For the spray pumps of a crop drone: the wheel that moves the liquid. Each drone has two pumps, built as mirror images and turning opposite ways, and one wheel must serve both. 4,000 a year.

Measure along the shaft from the outer face of the pump's inlet end, z toward the motor. The chamber runs from z 3 to the motor's face at z 22. It is 40 mm across at the motor and narrows by 1° a side. Liquid enters through an 11.4 mm hole on the axis and leaves at the rim.

The motor's shaft is 5 mm with a knurl and a flat 0.5 mm deep; it ends at z 13.5.

Duty: 8 L/min against 0.85 bar at 7,500 rpm, 0.04 N m. The liquid is pesticide or fertiliser, sometimes gritty.

Opposite rotation with one part decides the vanes: six of them, straight and radial, which pump alike both ways. Curved vanes would be more efficient in one direction, but would need a second mould.

The wheel is 37.5 mm across, so its rim runs at 14.7 m/s. ρu² is then 2.2 bar, and 0.85 bar asks for about 40% of it, which a simple wheel should reach; a bench test will show.

Glass-filled polypropylene stands the chemicals. The vanes are about 1.8 mm thick at the foot and 15 mm high on a 2 mm disc. They clear the chamber's end and the motor's face by 1 mm and its wall by about 1.2 mm, so fine grit passes.

The hub's bore is 4.95 mm with a flat: it is pressed on the 5 mm shaft, the knurl holds it and the flat drives it. The hub is closed in front, so the shaft's end stays out of the inlet flow. Feet of vanes and hub have 1 mm fillets.

CAD program (build123d, mm):

```python
"""Impeller. Pressed on the knurl of the motor's shaft, whose flat drives it."""

import math
from collections import defaultdict
from build123d import *

CHAMBER_D = 40
CASING_L = 22
X, Y, Z = Vector(1, 0, 0), Vector(0, 1, 0), Vector(0, 0, 1)
ACROSS = Plane((0, 0, 0), x_dir=X, z_dir=-Y)  # sketch (x, z), heights toward -y
CUT, KEEP = Mode.SUBTRACT, Mode.INTERSECT


def outline(*corners):
    """A sketch through (x, y) corners; a third number rounds that corner."""
    face = Face(Wire.make_polygon([c[:2] for c in corners]))
    if face.normal_at().Z < 0:
        face = Face(Wire.make_polygon([c[:2] for c in corners[::-1]]))
    for corner in corners:
        if corner[2:] and corner[2]:
            face = face.fillet_2d(corner[2], [face.vertices().sort_by_distance(corner[:2])[0]])
    return face


def span(x0, x1, y0, y1, r=0):
    return outline((x0, y0, r), (x1, y0, r), (x1, y1, r), (x0, y1, r))


def disc(d, x=0, y=0):
    return Face(Wire.make_circle(d / 2, Plane((x, y, 0))))


def around(face, count, start=0):
    return [face.rotate(Axis.Z, start + 360 * k / count) for k in range(count)]


def pad(sketch, z0, z1, draft=0, on=Plane.XY, mode=Mode.ADD):
    """Extrudes from z0 to z1, narrowing by the draft as it leaves z0."""
    way = on.z_dir * math.copysign(1, z1 - z0)
    faces = [on.offset(z0) * f.face() for f in (sketch if isinstance(sketch, list) else [sketch])]
    return extrude([-f if draft and f.normal_at().dot(way) > 0 else f for f in faces], amount=abs(z1 - z0), dir=way, taper=draft, mode=mode)


def spin(*profile, at=(0, 0, 0), mode=Mode.ADD):
    """Revolves an (r, z) profile about an upright axis."""
    return revolve(Pos(at) * (ACROSS * outline(*profile)), Axis(at, Z), mode=mode)


def inside_corners(piece):
    """The edges at which two faces meet in a notch."""
    meeting, corners = defaultdict(list), ShapeList()
    for face in piece.faces():
        for edge in face.edges():
            meeting[edge].append(face)
    for edge, faces in meeting.items():
        a, b = (face.normal_at(edge @ 0.5) for face in (faces[0], faces[-1]))
        if a.get_angle(b) > 20 and a.cross(b).dot(edge % 0.5) < 0:
            corners.append(edge)
    return corners


def flatted(d):
    """A shaft's section with its driving flat."""
    return (disc(d) - span(d / 2 - 0.5, d, -d, d)).face()


SHAFT_TIP = 13.5

r, deck = CHAMBER_D / 2 - 1.25, CASING_L - 3
with BuildPart() as impeller:
    pad(disc(CHAMBER_D + 10), deck, CASING_L - 1)
    pad(disc(9.6), deck, SHAFT_TIP - 2.5, 1.5)
    pad(around(span(7, r + 2, -0.9, 0.9, 0.6), 6), deck, 4, 1)
    fillet(inside_corners(impeller.part), 1)
    spin((0, 4), (r - 0.3, 4), (r, deck), (r - 0.1, CASING_L - 1), (0, CASING_L - 1), mode=KEEP)
    pad(flatted(4.95), CASING_L - 1, SHAFT_TIP, mode=CUT)

result = impeller.part
```
